A small gear in a robot's wrist turns on a ball bearing, whose inner ring must be clamped to an aluminium cover without anything rubbing. This piece carries the clamping force between the two.

- Pin through everything: 12 mm (11.99).
- Inner ring: 12 mm bore, 18.4 mm outside, its face at z = 10.
- Cover's boss: about 26 mm across, its face at z = 13.5.
- The turning gear has a lip of 28 mm bore, from z = 10 to 12.
- An M6 screw, tightened to 8 N m, pulls the stack together. The aluminium may take 170 MPa.
- Grease all round.
- 2,000 a year, two in each robot.

Length is settled by the gap: 3.5 mm. What remains is how wide the ring should be.

The screw pulls with roughly 8 / (0.2 × 0.006) = 6.7 kN, and all of it lands on the aluminium boss. At 18 mm outside and 12.1 mm inside, less 0.5 mm chamfers on the edges, the contact area is 92 mm². That makes 73 MPa, well under the limit. The same 18 mm keeps the ring within the bearing's inner ring and 5 mm clear of the gear's turning lip.

It is turned from C45 bar and parted off. The bore slides over the pin with 0.11 mm of play, as the pin's seat in the cover does the centring.

The part in build123d (millimetres):

```python
"""Idler spacer."""

import math
from typing import NamedTuple
from build123d import *

STANDING = (Align.CENTER, Align.CENTER, Align.MIN)


class Seat(NamedTuple):
    """A round machined seat: its floor is the plane, and it is cut from so far above. cored: the diameter that is open before;
    fit: the depth over which it locates another part, behind a lead-in; ramp: the width of a 30 degree lead-in, where an O-ring enters."""
    name: str
    plane: Plane
    d: float
    above: float
    cored: float = 0
    fit: float = 0
    ramp: float = 0


class Pad(NamedTuple):
    """A flat machined face; with a corner radius it is a pocket."""
    name: str
    plane: Plane
    length: float
    width: float
    above: float
    corner: float = 0


class Gland(NamedTuple):
    """The groove of an O-ring of this bore, in a machined face."""
    name: str
    plane: Plane
    bore: float


class Turned(NamedTuple):
    """Steps (diameter, up to z) outside and inside, from z = start. Grooves are (diameter, from z, width).
    ramps: for the z of an outer edge that a lip seal passes, the height of its 20 degree cone."""
    start: float
    outside: list
    inside: list = []
    grooves: list = []
    bore_grooves: list = []
    ramps: dict = {}


PITCH = {3: 0.5, 4: 0.7, 5: 0.8, 6: 1, 8: 1.25, 10: 1.5, 12: 1.75, 16: 2, 20: 2.5}
LEAD_IN = 0.5
RAMP_RUN = 2.75  # of a 20 degree cone, for each mm of its height
CORD, CORD_GROOVE = 2.5, (3.3, 1.95)  # O-rings, and their grooves' width and depth
IDLER_SPACER = Turned(10, [(18, 13.5)], [(12.1, 13.5)])  # the pin's screw clamps inner ring and spacer to the cover


def revolved(points, at=Plane.XY, radius=0, mode=Mode.ADD):
    """Revolves an outline of (radius, z) about the plane's normal; radius rounds its corners off the axis."""
    with BuildSketch(Plane(at.origin, x_dir=at.x_dir, z_dir=-at.y_dir)) as outline:
        Polygon(*points, align=None)
        if radius:
            fillet(outline.vertices().filter_by(lambda v: v.X > 0), radius)
    return revolve(outline.sketch, Axis(at.origin, at.z_dir), mode=mode)


def filled(points):
    """Closes an outline of (radius, z) along the axis."""
    return [(0, points[0][1]), *points] + [(0, points[-1][1])] * (points[-1][0] > 0)


def rod(d, start, end, at=Plane.XY, mode=Mode.ADD):
    with Locations(at.offset(min(start, end))):
        Cylinder(d / 2, abs(end - start), align=STANDING, mode=mode)


def machine(*cuts):
    """Takes seats, pads, glands and holes out of the piece that is being built."""
    for cut in cuts:
        if isinstance(cut, Seat) and cut.fit:
            r, mouth = cut.d / 2, cut.d / 2 + (cut.ramp or LEAD_IN)
            revolved(filled([(r, 0), (r, cut.fit - (cut.ramp * math.sqrt(3) or LEAD_IN)), (mouth, cut.fit), (mouth, cut.above + LEAD_IN)]), cut.plane, mode=Mode.SUBTRACT)
        elif isinstance(cut, Seat):
            rod(cut.d, 0, cut.above, cut.plane, Mode.SUBTRACT)
        elif isinstance(cut, Gland):
            cord_groove(cut.bore, 0, -1, cut.plane)
        elif isinstance(cut, Pad):
            with BuildSketch(cut.plane) as face:
                RectangleRounded(cut.length, cut.width, cut.corner) if cut.corner else Rectangle(cut.length, cut.width)
            extrude(face.sketch, cut.above, mode=Mode.SUBTRACT)
        else:
            steps = [(cut.spot / 2, cut.above), (cut.spot / 2, 0)] * bool(cut.spot) + [(cut.d / 2, 0), (cut.d / 2, -cut.depth)]
            if cut.kind != "clear":
                core, beyond = drilled(cut)
                steps += [(core / 2, -cut.depth)] * (beyond > cut.depth) + [(core / 2, -beyond), (0, -beyond - point_length(core, cut.point))]
            with BuildPart(mode=Mode.PRIVATE) as hole:
                revolved(filled(steps))
            with Locations(*[cut.plane.location * Pos(*p) for p in cut.points]):
                add(hole.part, mode=Mode.SUBTRACT)


def point_length(d, angle=140):
    return d / 2 * math.tan(math.radians(90 - angle / 2))


def drilled(holes):
    """Diameter and depth of the drill that goes ahead of a tap or reamer."""
    if holes.kind == "tap":
        pitch = holes.fine or PITCH[holes.d]
        return round(holes.d - pitch + 0.01, 1), max(holes.depth + 2 * pitch, holes.duct)
    if holes.kind == "ream":
        return round(holes.d - (0.2 if holes.d < 13 else 0.5), 1), holes.depth + 2 * (holes.point == 180)
    return holes.d, holes.depth


def contour(start, steps, side=1, ramps={}):
    """(radius, z) along turned steps, outside (1) or inside (-1), with a lead-in on every edge that stands out."""
    points = []
    for k, (d, end) in enumerate(steps):
        r, begin = d / 2, steps[k - 1][1] if k else start
        first, last = (d > 0 and (not 0 <= n < len(steps) or side * (d - steps[n][0]) > 4 * LEAD_IN) for n in (k - 1, k + 1))
        (rise, run), (fall, run_out) = ((ramps[z], RAMP_RUN * ramps[z]) if z in ramps else (LEAD_IN, LEAD_IN) for z in (begin, end))
        points += [(r - side * rise, begin), (r, begin + run)] if first else [(r, begin)]
        points += [(r, end - run_out), (r - side * fall, end)] if last else [(r, end)]
    return points


def turn(sizes):
    inside = contour(sizes.start, sizes.inside or [(0, sizes.outside[-1][1])], -1)
    revolved(contour(sizes.start, sizes.outside, 1, sizes.ramps) + inside[::-1])
    cut_grooves(sizes.grooves)
    cut_grooves(sizes.bore_grooves, -1)


def cut_grooves(grooves, side=1):
    for d, z, width in grooves:
        revolved([(d / 2, z), (d / 2 + 3 * side, z), (d / 2 + 3 * side, z + width), (d / 2, z + width)], mode=Mode.SUBTRACT)


def cord_groove(bore, z, way, at=Plane.XY):
    """The groove of an O-ring in a face at z, sunk that way."""
    r, (width, depth) = (bore + CORD) / 2, CORD_GROOVE
    revolved([(r - width / 2, z), (r + width / 2, z), (r + width / 2, z + way * depth), (r - width / 2, z + way * depth)], at, mode=Mode.SUBTRACT)


def make_turned(sizes, *holes):
    with BuildPart() as piece:
        turn(sizes)
        machine(*holes)
    return piece.part


result = make_turned(IDLER_SPACER)
```
